Our drone's battery is lowered in from above and has to stand on something beneath the frame. It is 240 mm wide and 100 long, its edges are rounded to 6 mm, and it weighs 10.1 kg. Guides before and behind it belong to someone else; you carry its weight and keep it from shifting sideways.

Zero is the upper face of the frame's lower deck, at the middle of the battery. The battery's underside must lie 147.5 mm below. The deck is 2 mm thick and has an opening 251 mm wide and 106 long. Beside it are M4 nuts at ±134 mm across and ±25 mm along. Frame rails stand at ±145 mm, and behind them the frame's corner blocks at ±143 mm.

Design for 2 g. The battery warms up in use, so leave its sides some air. Chemicals drip through here. The craft sells 300 a year.

A strap bent from sheet does this without tooling, which suits 300 a year. I take 5052-H32, 2 mm thick, because it bends cold over a 3 mm radius without cracking. It is cut by laser, folded four times and anodised.

The strap goes down through the opening, under the battery and up again. Its flanges lie on top of the deck, so the weight presses on the deck and the four screws only locate. They end at 141.5 mm, 1.5 mm clear of the corner blocks and 3.5 mm clear of the rails.

At 2 g the battery weighs 198 N. Spread over a 241 mm span that gives 6 N m, and 112 MPa in a floor 80 mm wide. A stiff battery bears nearer the edges, so the true stress is lower.

The sides stand 0.5 mm off the battery. Each has two windows of 44 × 45 mm for air; the 18 mm strips beside them see under 2 MPa of tension.

The part in FreeCAD (millimetres):

```python
"""Battery cradle. A strap that hangs from the lower rear deck; z = 0 is the face that the battery stands on."""

import math
import FreeCAD as App
import Part
from FreeCAD import Vector

ARM_Z = 573                                     # level of the side arms, and middle of the frame
FRAME_H = 55
FRAME_LOW = ARM_Z - FRAME_H / 2
BATTERY = (240, 100, 278)
BATTERY_Z = 398
CRADLE_W, CRADLE_T, CRADLE_R, CRADLE_FLANGE, CRADLE_PLAY = 80, 2, 3, 21, 0.5
CRADLE_SCREWS = [(134, -25), (134, 25)]
CLEAR = {3: 3.4, 4: 4.5, 5: 5.5}


def both(points):
    """The points and their mirror images across x = 0."""
    return [(s * p[0], *p[1:]) for p in points for s in (1, -1)]


def whole(half):
    """A closed outline from its half on +x."""
    return [*half, *((-p[0], *p[1:]) for p in reversed(half) if p[0])]


def corner_arc(before, at, after, radius):
    """Start, middle and end of the arc that rounds a corner."""
    a, b = (before - at).normalize(), (after - at).normalize()
    half = a.getAngle(b) / 2
    return at + a * (radius / math.tan(half)), at + (a + b).normalize() * (radius / math.sin(half) - radius), at + b * (radius / math.tan(half))


def outline(corners, y):
    """A face across y through corners (x, z), or (x, z, radius) where one is rounded."""
    points = [Vector(c[0], y, c[1]) for c in corners]
    turns = [corner_arc(points[k - 1], points[k], points[(k + 1) % len(points)], c[2]) if len(c) > 2 else (points[k],) for k, c in enumerate(corners)]
    edges = []
    for turn, following in zip(turns, turns[1:] + turns[:1]):
        if len(turn) == 3:
            edges.append(Part.Arc(*turn).toShape())
        if (following[0] - turn[-1]).Length > 1e-6:
            edges.append(Part.LineSegment(turn[-1], following[0]).toShape())
    return Part.Face(Part.Wire(edges))


CRADLE_IN = BATTERY[0] / 2 + CRADLE_PLAY
CRADLE_H = FRAME_LOW - BATTERY_Z
CRADLE_WINDOWS = [(0.28, 45), (0.68, 45)]       # share of the height, length

out, t, r = CRADLE_IN + CRADLE_T, CRADLE_T, CRADLE_R
under = [(out, -t, r + t), (out, CRADLE_H, r), (CRADLE_IN + CRADLE_FLANGE, CRADLE_H)]
over = [(CRADLE_IN + CRADLE_FLANGE, CRADLE_H + t), (CRADLE_IN, CRADLE_H + t, r + t), (CRADLE_IN, 0, r)]
cradle = outline(whole(under + over), -CRADLE_W / 2).extrude(Vector(0, CRADLE_W, 0))

tools = []
for share, length in CRADLE_WINDOWS:
    width = CRADLE_W - 36
    window = Part.makeBox(2 * out + 2, width, length, Vector(-out - 1, -width / 2, share * CRADLE_H - length / 2))
    tools.append(window.makeFillet(8, [e for e in window.Edges if e.BoundBox.XLength > out]))
for x, y in both(CRADLE_SCREWS):
    tools.append(Part.makeCylinder(CLEAR[4] / 2, t + 2, Vector(x, y, CRADLE_H - 1)))

result = cradle.cut(tools)
Part.show(result)
```
